The front and rear skirts of a wheeled robot are thin ABS sheets bent to a curve. Each needs a piece inside that keeps it round at deck height and ties it to the deck.

- Skirt: inner radius 227 mm about the robot's axis, spanning 105.6 degrees.
- Deck: flat, reaching to a radius of 222 mm. It has two M4 threads 184 mm from the axis, 32 degrees either side of the skirt's middle.
- The screws are driven from above.
- At the front, another rib inside the skirt starts 12 mm above the deck.
- No fixings may show on the skirt.
- Load: a 50 N pull by hand anywhere along the skirt.
- Indoor use, wiped daily; 400 pieces a year.

A bent sheet tends to spring open, so I support the skirt along its whole width and not only at the screws. The piece is an arc of 6 mm ABS, bonded to the skirt from edge to edge. Being flat, it is laser cut without a tool, and its 6 mm leave another 6 mm free under the rib at the front.

The arc runs from a radius of 212 to 226.9 mm. The remaining 0.1 mm is the glue line, about 418 mm long. The cut edge sets the skirt's curve, and the arc's ends set its position round the robot when the two are bonded.

The threads lie further in, at 184 mm. Making the whole arc that deep would waste sheet and cover the deck, so only two lobes reach inward. They are 22 mm wide with round ends, and their 4.5 mm holes keep 8.7 mm of material to the edge.

The model, in FreeCAD:

```python
"""Skirt flange."""

import math
import FreeCAD as App
import Part
from FreeCAD import Vector

RIM_R = 230  # outside of the skirt
WALL = 3
BOND = 0.1  # glue line
INSIDE_R = RIM_R - WALL - BOND
SIDE_AZ = 37  # the formed side panels meet the bent skirts this far before and behind the wheel axis
SKIRT_AZ = SIDE_AZ + 0.2
LUG_T = 6
LUG_W = 22
FLANGE_R = 212
SKIRT_SCREW_R = 184
CLEAR = {3: 3.4, 4: 4.5, 5: 5.5, 6: 6.6, 8: 9}


def polar(r, azimuth):
    return Vector(r * math.cos(math.radians(azimuth)), r * math.sin(math.radians(azimuth)), 0)


SKIRT_FLANGE_AZ = (58, 122)
FAR = 1200


def holes(points, d):
    """Through holes along z, to be cut from the part."""
    return [Part.makeCylinder(d / 2, 2 * FAR, p - Vector(0, 0, FAR)) for p in points]


def sector(r0, r1, az0, az1):
    mid = (az0 + az1) / 2
    edges = [
        Part.Arc(polar(r0, az0), polar(r0, mid), polar(r0, az1)).toShape(),
        Part.LineSegment(polar(r0, az1), polar(r1, az1)).toShape(),
        Part.Arc(polar(r1, az1), polar(r1, mid), polar(r1, az0)).toShape(),
        Part.LineSegment(polar(r1, az0), polar(r0, az0)).toShape(),
    ]
    return Part.Face(Part.Wire(edges))


def lug(r0, r1, width):
    """Lug along x, round about r0 and square at r1."""
    h = width / 2
    edges = [
        Part.Arc(Vector(r0, h, 0), Vector(r0 - h, 0, 0), Vector(r0, -h, 0)).toShape(),
        Part.LineSegment(Vector(r0, -h, 0), Vector(r1, -h, 0)).toShape(),
        Part.LineSegment(Vector(r1, -h, 0), Vector(r1, h, 0)).toShape(),
        Part.LineSegment(Vector(r1, h, 0), Vector(r0, h, 0)).toShape(),
    ]
    return Part.Face(Part.Wire(edges))


inner_r = FLANGE_R
az0 = SKIRT_AZ
az1 = 180 - SKIRT_AZ
screw_r = SKIRT_SCREW_R
azimuths = SKIRT_FLANGE_AZ
hole_d = CLEAR[4]

part = sector(inner_r, INSIDE_R, az0, az1).extrude(Vector(0, 0, LUG_T))

# the lugs end inside the flange
lug_solid = lug(screw_r, (inner_r + INSIDE_R) / 2, LUG_W).extrude(Vector(0, 0, LUG_T))
lugs = [lug_solid.rotated(Vector(0, 0, 0), Vector(0, 0, 1), az) for az in azimuths]
part = part.multiFuse(lugs).removeSplitter()

part = part.cut(holes([polar(screw_r, az) for az in azimuths], hole_d))

result = part
Part.show(result)
```
